This part holds the upright rail that guides a robot's lift. Heights are from the robot's mounting face; y runs from the rail's centreline toward the elbow.

The rail is steel, 15 mm wide and 280 mm long, from height 378 to 658, with M4 screws every 60 mm, the middle one at 518. Its back lies 1 mm behind the face of the bracket that carries this part, and one edge needs a straight shoulder. The bracket's flat side offers M5 threads at heights 366 and 390 and 4 mm dowels at 378, all at y 23.5 and 62.5. Its ears end at height 359.

A cover leaves 9 mm behind the bracket's face at its narrowest, near the top. The lift puts 44 N m into the rail in the plane of that face, with the runner's centre as high as 618. The head warms up in use, and the rail must stay straight. 600 a year.

An aluminium column would grow more than its steel rail and bow it as the head warms, so this one is mild steel. It is laser-cut from plate and faced on both sides to 8 mm. The face toward the bracket, the rail's seat and the dowel holes are cut in one set-up, so the rail stands true to the bracket. Blackening comes last.

The load bends the plate edgewise, where it is stiff. It is 77 mm wide at the foot and tapers from height 400 to 28 mm at the top. At the runner's highest centre it is about 36 mm wide and 7 mm thick: 44 N m gives about 30 MPa.

The rail's seat is 1 mm deep, and its edge is the shoulder. The dowels are 39 mm apart and take 44 / 0.039 = 1.1 kN each. The M5 heads are sunk 5.5 mm into the back, so they don't stand out behind the plate. The foot ends 0.5 mm above the bracket's ears.

CAD program (CadQuery, mm):

```python
"""Guide column. Steel like its rail, so that the two don't bow as they warm.

It is drawn lying down: x is the height from the robot's mounting face, y runs from the rail's centreline
toward the elbow, and z = 0 is the face toward the bracket, with the plate's back at -z.
"""

import cadquery as cq

PRESS = 0.02
CLEAR = {2.5: 2.9, 3: 3.4, 4: 4.5, 5: 5.5, 6: 6.6, 8: 8.5, 10: 11}
COUNTERBORE, HEAD_SUNK = {3: 6, 4: 8, 5: 9.5, 6: 11}, {3: 3.5, 4: 4.5, 5: 5.5, 6: 6.5}
EDGE_R = 2
GUIDE_X = 43
RAIL_MID = 518
RAIL_L = 280
RAIL_W = 15
RAIL_PITCH = 60
RAIL_STEP = 1
RAIL_HOLES = [(RAIL_MID + k * RAIL_PITCH, 0) for k in range(-2, 3)]
COLUMN_T, COLUMN_FOOT, COLUMN_KNEE, COLUMN_FRONT, COLUMN_WIDTHS = 8, 359.5, 400, -8, (77, 28)
LIFT_DOWEL = (4, 16)
COLUMN_SCREWS, COLUMN_DOWELS = ([(z, GUIDE_X + y) for z in rows for y in (-19.5, 19.5)] for rows in ((366, 390), (378,)))


def under(z):
    """A workplane on a face that looks toward -z, here the plate's back. Its y runs toward -y."""
    return cq.Workplane(cq.Plane(origin=(0, 0, z), xDir=(1, 0, 0), normal=(0, 0, -1)))


def column_outline():
    top, (wide, narrow) = RAIL_MID + RAIL_L / 2, (COLUMN_FRONT + w for w in COLUMN_WIDTHS)
    return (
        cq.Workplane("XY")
        .polyline([(COLUMN_FOOT, COLUMN_FRONT), (top, COLUMN_FRONT), (top, narrow), (COLUMN_KNEE, wide), (COLUMN_FOOT, wide)])
        .close()
    )


# the rail's seat and shoulder
seat = (
    cq.Workplane("XY")
    .box(2 * RAIL_L, 2 * RAIL_W, RAIL_STEP, centered=(True, False, False))
    .translate((RAIL_MID, RAIL_W / 2 - 2 * RAIL_W, -RAIL_STEP))
)

column = (
    column_outline()
    .extrude(-COLUMN_T)
    .edges("|Z")
    .fillet(EDGE_R)
    .cut(seat)
    .copyWorkplane(cq.Workplane("XY"))
    .pushPoints(RAIL_HOLES)
    .hole(4)
    .pushPoints(COLUMN_DOWELS)
    .hole(LIFT_DOWEL[0] + PRESS)
    .copyWorkplane(under(-COLUMN_T))
    .pushPoints([(x, -y) for x, y in COLUMN_SCREWS])
    .cboreHole(CLEAR[5], COUNTERBORE[5], HEAD_SUNK[5])
)

result = column
```
